Sheet-built spray tanks bulge, and their liquid surges when the machine stops. Five of these in each tank prevent both.

- Datum: the tank's underside, on its centreline.
- Polypropylene side walls, inner faces 300 mm apart, are welded to it. It shares them with its neighbours 194 mm away.
- The floor slopes: its upper face is at 5 mm in the middle of the tank and at 23 mm under the outermost of the five. Rinse water must drain along it.
- The top sheet's underside is at 465 mm.
- An agitator's jet blows the length of the tank on the centreline, 56 mm up.
- Liquid up to 0.45 m deep pulls with about 200 N.
- Spray chemicals.
- 50 a year.

The part has to tie two walls together and slow the liquid, yet let jet and rinse water through. So it is an open frame, laser-cut from 5 mm PP, which welds to the walls.

It is 300 mm wide and runs from 25 to 435 mm. That clears the floor by 2 mm at its highest place, so one shape serves all five positions. Air passes above.

An arch of 100 mm radius opens the bottom. Its crown is at 105 mm, almost 50 mm above the jet's axis. Over it a window of 200 x 245 mm with 40 mm corners lets liquid move slowly between chambers.

What remains is 50 mm at each wall and two cross bands, 45 and 40 mm high. The pull centres 150 mm above the floor, so the lower band takes about 180 N of the 200 N, at 0.8 MPa. If the floor held none of it, the walls' lower edges would also bend each upright with about 6 N m. On a section of 50 x 5 mm that is 3 MPa, a tenth of PP's yield stress.

The model, in FreeCAD:

```python
"""Tank baffle. An open frame that ties the sides together; the agitator's jet passes its arch, and rinse water runs under it.

It is drawn flat, with y up from the tank's underside.
"""

import FreeCAD as App
import Part
from FreeCAD import Vector

TANK_W = 310
TANK_T = 5
BAFFLE_Z, BAFFLE_OPENING, BAFFLE_WINDOW_Z = (25, 435), 200, (150, 395)  # from the tank's underside
FLOOR_W = TANK_W - 2 * TANK_T


def drill_through(plate, diameter, *points):
    """Holes through the plate."""
    return plate.cut([Part.makeCylinder(diameter / 2, TANK_T, Vector(x, y, 0)) for x, y in points])


low, high = BAFFLE_WINDOW_Z
baffle = Part.makeBox(FLOOR_W, BAFFLE_Z[1] - BAFFLE_Z[0], TANK_T, Vector(-FLOOR_W / 2, BAFFLE_Z[0], 0))
baffle = drill_through(baffle, BAFFLE_OPENING, (0, TANK_T))
window = Part.makeBox(BAFFLE_OPENING, high - low, TANK_T, Vector(-BAFFLE_OPENING / 2, low, 0))
window = window.makeFillet(40, [e for e in window.Edges if e.BoundBox.ZLength > TANK_T / 2])
baffle = baffle.cut(window)

result = baffle
Part.show(result)
```
